Main tube of a coolant connector's socket: it takes the plug and carries valve and latch. Depths are from its mouth.

- Plug: 10.85 mm nose, pulling with 250 N; its shoulder meets the mouth.
- Eight 3.175 mm balls at 5.7, centres moving between 12.8 and 14.6 mm circles; none may fall inside.
- O-ring 10.5 × 1.5 at 9.1, sealing the nose.
- Valve sleeve: 10.85 mm, with a 12.35 mm flange. Its 45° cone stops with its 11 mm diameter at 10.8. Behind it, a 12.1 mm spring.
- Release sleeve: bores 16 and 19.1 mm. Its spring, 16.2 to 18.4 mm, seats at 21.9. Snap ring at 2.4: 1.6 mm wire, 14.4 mm inside.
- Tail: end face at 27.9, M16 × 0.75 for 7.5 mm, then a 15 mm bore with an O-ring at 38.9. A 13.85 mm rod foot at 45.7 needs 0.1 mm float.
- Water-glycol, 20 bar, burst 50; tightened to 10 Nm; connector under 45 g; 5,000 yearly.

I turn this from 6061-T6 bar in two chuckings and hard anodise it, for low mass and a hard sliding surface. The nose bore is 11 mm. Its 13.5 mm groove squeezes the O-ring by 12%, little enough for a moving seal. Bore, groove and the release sleeve's 15.85 mm seat share one chucking.

Behind a 45° stop the chamber opens to 12.7 mm, which clears the valve flange and guides the spring. The spigot round it is 14.85 mm, leaving a 1.08 mm wall: 30 MPa at 50 bar. Its tapered end leads it into the tail's O-ring.

The ball holes are 3.3 mm, drilled 2.43 mm deep at full diameter. The drill's point leaves lips 2.75 mm apart, so a ball cannot pass. Between holes at least 1.15 mm remains.

An 18.8 mm collar seats on the tail, carries the lock spring and guides the release sleeve. Its flats take a 17 mm spanner.

CAD program (FreeCAD, mm):

```python
"""Housing, along z from its hose end (z = 0) to its mouth (z = 45.6): a depth from the mouth is 45.6 - z.

TAIL_L, FLOOR_Z, HOUSING_AT and LENGTH are measured from the tail's hose end instead, 26.8 behind z = 0.
"""

from math import copysign, radians, sqrt, tan

import FreeCAD as App
import Part
from FreeCAD import Vector

PLAY = 0.15  # off the shaft in the close fits; the hard anodising takes up 0.08 of it
EDGE = 0.2
SMALL_EDGE = 0.1
GROOVE_W = 1.8
DRILL_POINT = 118
POINT_SLOPE = 1 / tan(radians(DRILL_POINT / 2))
TAIL_L = 44.5  # its end lies under the sleeve
FLOOR_Z = 25.5
SEAT_D = 15
THREAD, PITCH, THREAD_L = 16, 0.75, 7.5  # M16 x 0.75 between tail and housing, stronger than the tube it is cut on
RELIEF_W = 2 * PITCH
RELIEF_R = 0.4
LOCK_BORE = 16
FOOT_L = 1.2
FOOT_PLAY = 0.1
LENGTH = 72.4  # the mouth
HOUSING_AT = FLOOR_Z + FOOT_L + FOOT_PLAY
HOUSING_D, SPIGOT_D, HOUSING_L = LOCK_BORE - PLAY, SEAT_D - PLAY, LENGTH - HOUSING_AT
LEAD_D, LEAD_L = 0.8, 1  # leads the spigot into the tail O-ring
BUTT_D, BUTT_L, BUTT_FLATS = 18.8, 6, 17 - PLAY  # seats on the tail and guides the sleeve; for a 17 mm spanner (ISO 691)
CHAMBER_D, NOSE_BORE, MOUTH_EDGE, WALL = 12.7, 11, 0.4, 0.8
SNAP_D = 16
SNAP_WIRE = 1.6
SNAP_GROOVE_R = 0.9
SNAP_Z = HOUSING_L - 1.5 * SNAP_WIRE
BALLS, BALL_D, BALL_HOLE, BALL_Z, LIP_GAP = 8, 3.175, 3.3, SNAP_Z - 3.3, 2.75
NOSE_GROOVE_D = 13.5
NOSE_GROOVE_Z = BALL_Z - 3.4
SHOULDER_Z = NOSE_GROOVE_Z - GROOVE_W / 2 - WALL  # the 45 degree stop of the valve sleeve
BUTT_Z = TAIL_L - HOUSING_AT
THREAD_Z, THREAD_EDGE = BUTT_Z - THREAD_L, (THREAD - SPIGOT_D) / 2
THREAD_TO = BUTT_Z - RELIEF_W - THREAD_EDGE  # on the housing
LIP_CIRCLE = sqrt(NOSE_BORE**2 - LIP_GAP**2)
BALL_DEPTH = (HOUSING_D - LIP_CIRCLE - (BALL_HOLE - LIP_GAP) * POINT_SLOPE) / 2  # of the hole's full diameter


def groove(face, root, z):
    """The outline of an O-ring's groove with broken edges, centred on z."""
    wall = [(face, GROOVE_W / 2 + SMALL_EDGE), (face + copysign(2 * SMALL_EDGE, root - face), GROOVE_W / 2), (root, GROOVE_W / 2)]
    return [(d, z - half) for d, half in wall] + [(d, z + half) for d, half in wall[::-1]]


HOUSING_SPIGOT = [(SPIGOT_D - LEAD_D, 0), (SPIGOT_D, LEAD_L), (SPIGOT_D, THREAD_Z - THREAD_EDGE), (THREAD, THREAD_Z), (THREAD, THREAD_TO),
                  (SPIGOT_D, BUTT_Z - RELIEF_W, RELIEF_R), (SPIGOT_D, BUTT_Z, RELIEF_R), (BUTT_D - 2 * EDGE, BUTT_Z), (BUTT_D, BUTT_Z + EDGE)]
HOUSING_FRONT = [(BUTT_D, BUTT_Z + BUTT_L - EDGE), (BUTT_D - 2 * EDGE, BUTT_Z + BUTT_L), (HOUSING_D, BUTT_Z + BUTT_L),
                 (HOUSING_D, HOUSING_L - MOUTH_EDGE), (HOUSING_D - 2 * MOUTH_EDGE, HOUSING_L)]
HOUSING_CHAMBER = [(CHAMBER_D + 2 * EDGE, 0), (CHAMBER_D, EDGE), (CHAMBER_D, SHOULDER_Z - (CHAMBER_D - NOSE_BORE) / 2), (NOSE_BORE, SHOULDER_Z)]
HOUSING_MOUTH = [(NOSE_BORE, HOUSING_L - MOUTH_EDGE), (NOSE_BORE + 2 * MOUTH_EDGE, HOUSING_L)]


def turned(outside, inside):
    """The solid that sweeps about z between two outlines."""
    outline = outside + inside[::-1]
    points = [Vector(0, p[0] / 2, p[1]) for p in outline]
    profile = Part.Face(Part.makePolygon(points + points[:1]))
    solid = profile.revolve(Vector(0, 0, 0), Vector(0, 0, 1), 360)
    for d, z, radius in (p for p in outline if len(p) == 3):
        edges = [
            e for e in solid.Edges
            if isinstance(e.Curve, Part.Circle)
            and abs(e.Curve.Radius - d / 2) < 1e-4
            and abs(e.Curve.Center.z - z) < 1e-4
        ]
        solid = solid.makeFillet(radius, edges)
    return solid


housing = turned(HOUSING_SPIGOT + HOUSING_FRONT, HOUSING_CHAMBER + groove(NOSE_BORE, NOSE_GROOVE_D, NOSE_GROOVE_Z) + HOUSING_MOUTH)

snap_groove = Part.makeTorus((SNAP_D - SNAP_WIRE) / 2 + SNAP_GROOVE_R, SNAP_GROOVE_R, Vector(0, 0, SNAP_Z))
housing = housing.cut(snap_groove)

# spanner flats
for y in (BUTT_FLATS / 2, -BUTT_FLATS / 2 - BUTT_D):
    housing = housing.cut(Part.makeBox(BUTT_D, BUTT_D, BUTT_L, Vector(-BUTT_D / 2, y, BUTT_Z)))

# ball holes and their seats
ball_at = HOUSING_D / 2 - BALL_DEPTH
ball_profile = Part.makePolygon([
    Vector(ball_at - BALL_HOLE / 2 * POINT_SLOPE, 0, BALL_Z),
    Vector(ball_at, 0, BALL_Z + BALL_HOLE / 2),
    Vector(ball_at + BALL_D, 0, BALL_Z + BALL_HOLE / 2),
    Vector(ball_at + BALL_D, 0, BALL_Z),
    Vector(ball_at - BALL_HOLE / 2 * POINT_SLOPE, 0, BALL_Z),
])
ball_hole = Part.Face(ball_profile).revolve(Vector(0, 0, BALL_Z), Vector(1, 0, 0), 360)
for i in range(BALLS):
    housing = housing.cut(ball_hole.rotated(Vector(0, 0, 0), Vector(0, 0, 1), i * 360 / BALLS))

result = housing
Part.show(result)
```
